This is the roll control surface of a 2.4 m survey aircraft's right wing. Datum: x outboard from the aircraft's centre plane; y aft and z up from the hinge axis; mm.

- Recess in the wing: x 681.5 to 1087.5, front wall at y -1.
- It continues the wing: flat underside at z -9; 22.6 thick at the hinge line inboard and 17.4 outboard; trailing edge 3 thick, at y 72 inboard and 51 outboard.
- Throw: 22 degrees up, 28 down.
- Four pin hinges at x 726, 830, 934 and 1038, with round legs of 2.5 that reach to y 16.
- A horn is screwed to the underside at x 856. Its screws, in 4 mm spacers, stand at x 844 and 868, y 15. A 36 x 21 plate opposite takes them, through z 7 there and falling 13 degrees aft, with 4.5 mm bosses 6 long.
- The rod pushes with up to 23 N, 20 below the axis.
- 1,500 a year.

A light surface with a wing section suits moulded EPO foam, and the mould can form every seat at once.

The aileron runs from x 683 to 1086, which leaves 1.5 mm at each end. Its nose is a 3 mm land, 1 mm behind the axis. Above it the face leans back 22 degrees and below it 28, so that neither edge meets the wing at full throw.

The hinge legs lie in slots 2.6 wide that are open at the top. They draw straight out of the mould, and the legs are laid in with glue instead of being pushed into blind holes.

Foam 403 mm long and thin toward its trailing edge bends easily. A 3 mm carbon tube, 360 long, goes into a groove from below, 25 mm behind the axis.

At the horn, two 4.2 mm holes pass the spacers, and a sloping seat in the upper face takes the plate and its bosses.

CAD program (FreeCAD, mm):

```python
"""Starboard aileron.

x runs toward port from the aircraft's centre plane, so that this part lies at negative x; y runs aft and z up, with the hinge axis at y 611, z 126.
"""

import math

import FreeCAD as App
import Part
from FreeCAD import Vector

SEAM, GLUE = 0.5, 0.1  # clearance at each end of the tube; a bond line
BOSS_2 = 4.5
CHORD = 307
UNDERSIDE = 117
EDGE = 3
FOIL = [(307, 3), (276, 12), (246, 20), (215, 27.5), (184, 33.5), (153, 38), (123, 41), (92, 42), (61, 40.5), (31, 34.5),
        (15, 28.5), (4, 20), (0, 13), (4, 7), (15, 3.5), (31, 1.3), (55, 0)]  # flat-bottomed, 13.7% thick
WING_BREAK = (580, 381, 688, 117, 1)
WING_TIP = (1095, 381, 662, 117, 0.92)
AILERON_IN, AILERON_OUT, AILERON_AXIS = 683, 1086, (611, 126)
AILERON_UP, AILERON_DOWN = 22, 28
HORN_X = 856
AILERON_HINGES = (726, 830, 934, 1038)
HINGE_D = 2.5
HINGE_LEG = 16
HINGE_GAP = 1
HINGE_HOLE = HINGE_D + GLUE, HINGE_LEG - HINGE_GAP + 0.5
STIFFENER_D, AILERON_TUBE = 3, (703, 360)  # start, length
STIFFENER_AFT = 25  # from the hinge line
HORN_BASE = (36, 8, 29)
HORN_SCREWS = (12, 15)
HORN_SLOPE = 13
HORN_PLATE = 7  # above the hinge axis
SPACER_D = 4


def tan(degrees):
    return math.tan(math.radians(degrees))


def block(x0, x1, y0, y1, z0, z1):
    return Part.makeBox(x1 - x0, y1 - y0, z1 - z0, Vector(x0, y0, z0))


def peg(start, way, d, length):
    """A round bar from start along way."""
    return Part.makeCylinder(d / 2, length, Vector(*start), Vector(*way))


def knots(points):
    run = [0.0]
    for a, b in zip(points, points[1:]):
        run.append(run[-1] + math.dist(a, b) ** 0.8)
    return run


def wing_section(x, le, te, under, ratio, edge=EDGE):
    """The wing's profile, closed a little below the underside, where surface_blank trims it flat."""
    points = [Vector(x, le + u * (te - le) / CHORD, under + h * ratio + (edge - EDGE * ratio) * (u / CHORD) ** 2 * (h > 0))
              for u, h in FOIL]
    curve = Part.BSplineCurve()
    curve.interpolate(Points=points, Parameters=knots(FOIL))
    corner = Vector(x, te, under - edge)
    return Part.Wire([curve.toShape(), Part.makeLine(points[-1], corner), Part.makeLine(corner, points[0])])


def wing_skin():
    return Part.makeLoft([wing_section(*WING_BREAK), wing_section(*WING_TIP)], True, True)


def surface_blank(axis, start, end, up, down):
    """A control surface's room behind its hinge line, bevelled for its throws."""
    y, z = axis
    nose, land, reach = y + HINGE_GAP, 1.5, 40
    drop = z - land - UNDERSIDE
    points = [(nose, z - land), (nose + drop * tan(down), UNDERSIDE), (y + 150, UNDERSIDE),
              (y + 150, z + land + reach), (nose + reach * tan(up), z + land + reach), (nose, z + land)]
    outline = Part.makePolygon([Vector(start, *p) for p in points + points[:1]])
    return Part.Face(outline).extrude(Vector(end - start, 0, 0))


def horn_rooms():
    """The horn's screw holes, then the seat of the plate opposite with the holes for its bosses."""
    wide = HORN_BASE[0]
    y, z = AILERON_AXIS
    across, aft = HORN_SCREWS
    holes = [peg((HORN_X + way * across, y + aft, z - 20), (0, 0, 1), SPACER_D + 0.2, 40) for way in (-1, 1)]
    plate = block(-wide / 2 - 0.3, wide / 2 + 0.3, -6.2, 16.4, 0, 10)
    plate.rotate(Vector(0, 0, 0), Vector(1, 0, 0), -HORN_SLOPE)
    plate.translate(Vector(HORN_X, y + aft, z + HORN_PLATE))
    bosses = [peg((HORN_X + way * across, y + aft, z + HORN_PLATE - 6.2), (0, 0, 1), BOSS_2 + 0.3, 12) for way in (-1, 1)]
    return [*holes, plate, *bosses]


def groove(at, d, start, end):
    """A channel from the underside with a round seat for a tube that lies along x."""
    y, z = at
    return block(start, end, y - d / 2, y + d / 2, 100, z).fuse(peg((start, y, z), (1, 0, 0), d, end - start)).removeSplitter()


def hinge_slots():
    """The aileron's hinges are glued into slots in the upper face, each with a round seat."""
    (y, z), d, reach = AILERON_AXIS, HINGE_HOLE[0], HINGE_GAP + HINGE_HOLE[1]
    return [block(x - d / 2, x + d / 2, y - reach, y + reach, z, z + 30).fuse(peg((x, y - reach, z), (0, 1, 0), d, 2 * reach)).removeSplitter()
            for x in AILERON_HINGES]


AILERON_TUBE_AT = AILERON_AXIS[0] + STIFFENER_AFT, UNDERSIDE + 3


def aileron_rooms():
    return [groove(AILERON_TUBE_AT, STIFFENER_D + GLUE, AILERON_TUBE[0] - SEAM, sum(AILERON_TUBE) + SEAM), *horn_rooms()]


def make_port_aileron():
    part = wing_skin().common(surface_blank(AILERON_AXIS, AILERON_IN, AILERON_OUT, AILERON_UP, AILERON_DOWN))
    for room in aileron_rooms() + hinge_slots():
        part = part.cut(room)
    return part.removeSplitter()


shape = make_port_aileron()

result = shape.mirror(Vector(0, 0, 0), Vector(1, 0, 0))
Part.show(result)
```
